Background: the wearer locks or frees the bend of a prosthetic wrist by pushing a cross bolt from either side, through a soft cuff. Distances run along the bolt from the wrist's middle, plus toward the thumb.

Requirements:
- It slides in 4.0 mm holes in two aluminium cheeks, from 8.1 to 13.5 mm on each side.
- A steel plate 3 mm thick lies from -8 to -5 mm. It has 4.1 mm holes for locking, joined by a slot 2.7 mm wide for free movement.
- Travel is 4.5 mm. Pushing from the minus side frees the wrist; pushing back locks it.
- A 2.5 mm spring-loaded ball at +10.75 mm must hold either position.
- The plus end carries a separate cap, 4.0 mm bore, from 13.5 to 20.2 mm. The cap's inner end stops the locking stroke.
- The cuff allows 25 mm to each side.
- Locked, the plate pushes sideways with 286 N.
- Free, the slot's ends stop the wrist's bend against the bolt, with the same 286 N.
- 300 per year.

One turned bar does the locking, the freeing and the clicking. It is 3.96 mm in diameter, which fills the plate's hole when locked. A waist of 2.4 mm, from -13 to -9 mm, then lies inside the cheek. Pushed 4.5 mm, it spans the plate with half a millimetre over at each side and runs in the slot.

The head is 6 mm across and begins at -18 mm, so it meets the cheek after exactly that stroke. Two shallow grooves, 4.5 mm apart, take the ball. The ends reach -24.8 mm when locked and +24.7 mm when free.

The waist leaves only 0.9 mm of full diameter on the plate's side of the near cheek: about 250 N on 3.6 mm², or 70 MPa, which the aluminium bears. Bending at the plate gives about 85 MPa. Free, at the slot's end, the waist takes the load instead: about 250 N at 2 mm from the cheek's support, on a 2.4 mm section, gives 370 MPa. That is the most the bolt sees, and hardened 42CrMo4 bears over twice as much. I choose 42CrMo4, hardened and ground, because the hole's edges rub it at every stroke.

CAD program (CadQuery, mm):

```python
"""Catch button."""

import cadquery as cq

SLIP = 0.04  # running play, off the shaft
LEAD = 0.3  # lead-in chamfer
LUG_X = (-5, 8)
FORK_HALF = 13.5
CATCH_D = 4
CATCH_WAIST = 2.4
CATCH_TRAVEL = 4.5
CATCH_REACH = (-24.8, 20.2)
CATCH_PLATE_T = 3


def turned(profile):
    """Revolves a profile of (diameter, z) about the Z axis."""
    return cq.Workplane("XZ").polyline([(d / 2, z) for d, z in profile]).close().revolve(360, (0, 0), (0, 1))


CATCH_HEAD, BUTTON_D, CATCH_END, CATCH_DETENT_X = -FORK_HALF - CATCH_TRAVEL, 6, CATCH_REACH[1], (LUG_X[1] + FORK_HALF) / 2
CATCH_BOLT = [(0, CATCH_REACH[0]), (BUTTON_D - 1, CATCH_REACH[0]), (BUTTON_D, CATCH_REACH[0] + 0.5), (BUTTON_D, CATCH_HEAD), (CATCH_D - SLIP, CATCH_HEAD),
              (CATCH_D - SLIP, CATCH_END - LEAD), (CATCH_D - 2 * LEAD, CATCH_END), (0, CATCH_END)]  # fmt: skip
CATCH_GROOVES = [(CATCH_WAIST, LUG_X[0] - CATCH_PLATE_T - CATCH_TRAVEL - 0.5, LUG_X[0] - CATCH_TRAVEL + 0.5),
                 *[(3.3, x - 0.65, x + 0.65) for x in (CATCH_DETENT_X - CATCH_TRAVEL, CATCH_DETENT_X)]]  # fmt: skip

bolt = turned(CATCH_BOLT)
for d, start, end in CATCH_GROOVES:
    bolt = bolt.cut(cq.Workplane("XY").workplane(offset=start).circle(CATCH_D / 2).circle(d / 2).extrude(end - start))

result = bolt
```
